Each of an aircraft's two tail panels is open at its outer end and needs a closing piece that also carries the outermost hinge of the control surface. The section there is symmetrical, 154.9 mm long and 11% thick, with a leading edge swept back 8°. Distances are aft from its nose and inboard from the end of the panel's skins. The skins are 1 mm thick, and a 3 mm web between them has its front face 96.9 mm aft. The hinge line is 108.9 mm aft, on the middle plane. A 3 mm pin sticks out of the control surface along it and reaches 4 mm beyond the skins' end; the surface itself stops 2 mm inboard of that end, and is 13.2 mm thick at the hinge. The surface carries 20 N over three hinges and swings 25° each way. The panels droop, so this corner may scrape the ground at landing. Eighty a year.

Because the section is symmetrical, one shape serves both sides, and I print it in PA12, which runs well against a steel pin without a bush. The cap is a solid slice 6 mm thick with the panel's full outline. It can take scrapes, and it also covers the end of the control surface while that stands straight, but for 0.8 mm above and below at the hinge. Swung 25°, the surface's trailing edge stands 19 mm off the middle plane, and may scrape too.

A plug reaches 10 mm in between the skins for the glue. It stops just ahead of the web, so the piece slides past the web and onto the pin from the end. That must be done before the skins go on: since the leading edge is swept, the plug's inner end is 1.1 mm longer than the opening that closed skins leave. The hinge is a 3.3 mm blind hole, 4.8 mm deep, which leaves 0.8 mm beyond the pin's end and 1.2 mm of nylon outside. The load is light: even a third of the 20 N, on 3 × 4 mm of pin, is only 0.6 MPa.

The part in CadQuery (millimetres):

```python
"""Tail tip.

x runs outward from the panel's root, y aft from the leading edge there, and z square to the panel.
The panel's skins end at x = 533.9, where the section's nose lies at y = 78.1.
"""

import math
import cadquery as cq

SIDES = (1, -1)  # upper, lower
BOND = 0.19
WEB_PLY = 3
FLAP_WALL = 1.0
EDGE = 1.0
RUDDER_BORE = 3.3  # as printed, for a 3 mm hinge pin
TAIL_SPAN, TAIL_CHORD, TAIL_TIP_CHORD, TAIL_THICK, TAIL_CAP = 540, 233, 154, 0.11, 6
TAIL_HINGE = 187
TAIL_WEB_Y = 176.5


def steps(a, b, count):
    return [a + (b - a) * k / (count - 1) for k in range(count)]


def between(a, b, t):
    return tuple(u + (v - u) * t for u, v in zip(a, b))


def inset(line, s, wall):
    """The points of line(s), moved to their left by a wall measured square to the skin."""
    points, before, after = ([cq.Vector(*p) for p in line(s + d)] for d in (0, -1, 1))
    left = [cq.Vector(a.y - b.y, b.x - a.x).normalized() for a, b in zip(points, points[1:])]
    out = []
    for p, a, b, m, n in zip(points, before, after, [left[0], *left], [*left, left[-1]]):
        way = (m + n).normalized()
        slope = abs((b - a).dot(way)) / 2
        p = p + way * (wall * math.hypot(1, slope) / way.dot(m))
        out.append((p.x, p.y))
    return out


def foil_z(t, chord, thick, way, edge=EDGE):
    """The upper (way 1) or lower (-1) side of a symmetric four-digit aerofoil, at the share t of its chord."""
    half = 5 * thick * (0.2969 * t ** 0.5 - 0.126 * t - 0.3516 * t ** 2 + 0.2843 * t ** 3 - 0.1036 * t ** 4)
    return way * (chord * half + edge * t)


def foil(nose, chord, *shape):
    return [(nose + chord * t, foil_z(t, chord, *shape)) for t in (1 - math.cos(a) for a in steps(0, math.pi / 2, 25))]


def foil_points(line, x, way, wall):
    """line(x, way), moved in by a wall, from nose to tail."""
    (y, z), sweep = line(x, way)[0], (line(x + 1, way)[0][0] - line(x - 1, way)[0][0]) / 2
    return [(y + wall * math.hypot(1, sweep), z), *inset(lambda s: line(s, way)[::-way], x, wall)[::-way][1:]]


def whole_foil(line, x, wall, short=1):
    """The whole section at x; inside a wall it ends some points short of the thin trailing edge."""
    upper, lower = (foil_points(line, x, way, wall)[:-short if wall else None] for way in SIDES)
    lower = [p for k, p in enumerate(lower) if k != 1 or p[1] < lower[0][1]][::-1]
    return (
        cq.Workplane("YZ", origin=(x, 0, 0))
        .spline(upper, parameters=list(range(len(upper))))
        .lineTo(*lower[0])
        .spline(lower, parameters=list(range(len(lower))))
        .wire()
        .val()
    )


def tail_chord(x):
    return between((0, TAIL_CHORD), (TAIL_CHORD - TAIL_TIP_CHORD, TAIL_TIP_CHORD), x / TAIL_SPAN)


def tail_line(x, way):
    return foil(*tail_chord(x), TAIL_THICK, way)


def panel(line, x0, x1, wall=0.0):
    return cq.Workplane(obj=cq.Solid.makeLoft([whole_foil(line, x, wall) for x in (x0, x1)], True))


start = TAIL_SPAN - TAIL_CAP

room = cq.Workplane("XY").box(600, TAIL_WEB_Y - WEB_PLY / 2 - BOND, 40, centered=(False, False, True))
tongue = panel(tail_line, start - 10, start + 1, FLAP_WALL + BOND).intersect(room)
bore = (
    cq.Workplane("YZ", origin=(start, TAIL_HINGE, 0))
    .circle(RUDDER_BORE / 2)
    .extrude(TAIL_CAP - 1.2)
)

result = panel(tail_line, start, TAIL_SPAN).union(tongue).cut(bore)
```
